Inside each see-through silicone nose pad there is to be a stiff part that spreads the load and ties the pad to its metal stem. It should show as little as possible.

From the stem's pivot, the silicone pad runs from 2.0 to 4.4 mm out and is an oval of 14 × 7 mm. The stem is 1.2 mm thick and 2.2 mm wide, and ends in a T-shaped foot, 3.4 mm wide, lying between 2.5 and 3.2 mm. Silicone will be pressed round your part hot, and must lock onto it.

The nose pushes with about 0.3 N; fingers push harder when the pad is adjusted. It lives against warm, damp skin. Allow for 120,000 a year.

Clear polycarbonate hardly shows within the silicone and stands its moulding heat better than acrylic would. It is injected round the stem's foot, so nothing has to be fitted or glued.

The main shape is an oval plate, 11 × 4.4 mm and 1.2 mm thick. It leaves 1.5 mm of silicone at the ends, 1.3 mm at the sides and 0.7 mm toward the nose. The foot is buried 0.5 mm below the plate's front.

A boss, 5 × 2.8 mm, reaches 0.5 mm back from the plate. It closes behind the foot's shoulders, so the stem cannot pull out, and comes flush with the pad's back. Round the boss, 0.5 mm of silicone wraps behind the plate and locks the pad on. The plate's edges are rounded to 0.4 mm, so that they do not cut the silicone.

The part in CadQuery (millimetres):

```python
"""Pad core. A hard clear plate, moulded round the stem's foot, that spreads the frame's weight over the silicone."""

import cadquery as cq

STEM_THICK, STEM_WIDE, STEM_LONG, STEM_TAIL, STEM_R = 1.2, 2.2, 3.2, 1.7, 0.25
STEM_FOOT = (3.4, 0.7)  # keys the stem into the pad's core
PAD_OFF = 2
PAD_CORE, PAD_BOSS, PAD_SKIN = (11, 4.4, 1.2), (5, 2.8), 0.5  # the hard plate in the pad, its boss round the stem, and the silicone behind it


def make_pad_stem():
    x, foot_x = STEM_WIDE / 2, STEM_FOOT[0] / 2
    foot_z = STEM_LONG - STEM_FOOT[1]
    return (
        cq.Workplane("XZ")
        .polyline([
            (-x, -STEM_TAIL),
            (x, -STEM_TAIL),
            (x, foot_z),
            (foot_x, foot_z),
            (foot_x, STEM_LONG),
            (-foot_x, STEM_LONG),
            (-foot_x, foot_z),
            (-x, foot_z),
        ])
        .close()
        .extrude(STEM_THICK / 2, both=True)
        .edges("|Y")
        .fillet(STEM_R)
    )


long, wide, thick = PAD_CORE
plate = (
    cq.Workplane("XY", origin=(0, 0, PAD_OFF + PAD_SKIN))
    .ellipse(long / 2, wide / 2)
    .extrude(thick)
    .edges("%ELLIPSE")
    .fillet(thick / 3)
)
boss = cq.Workplane("XY", origin=(0, 0, PAD_OFF)).slot2D(*PAD_BOSS).extrude(PAD_SKIN)

result = plate.union(boss).cut(make_pad_stem())
```
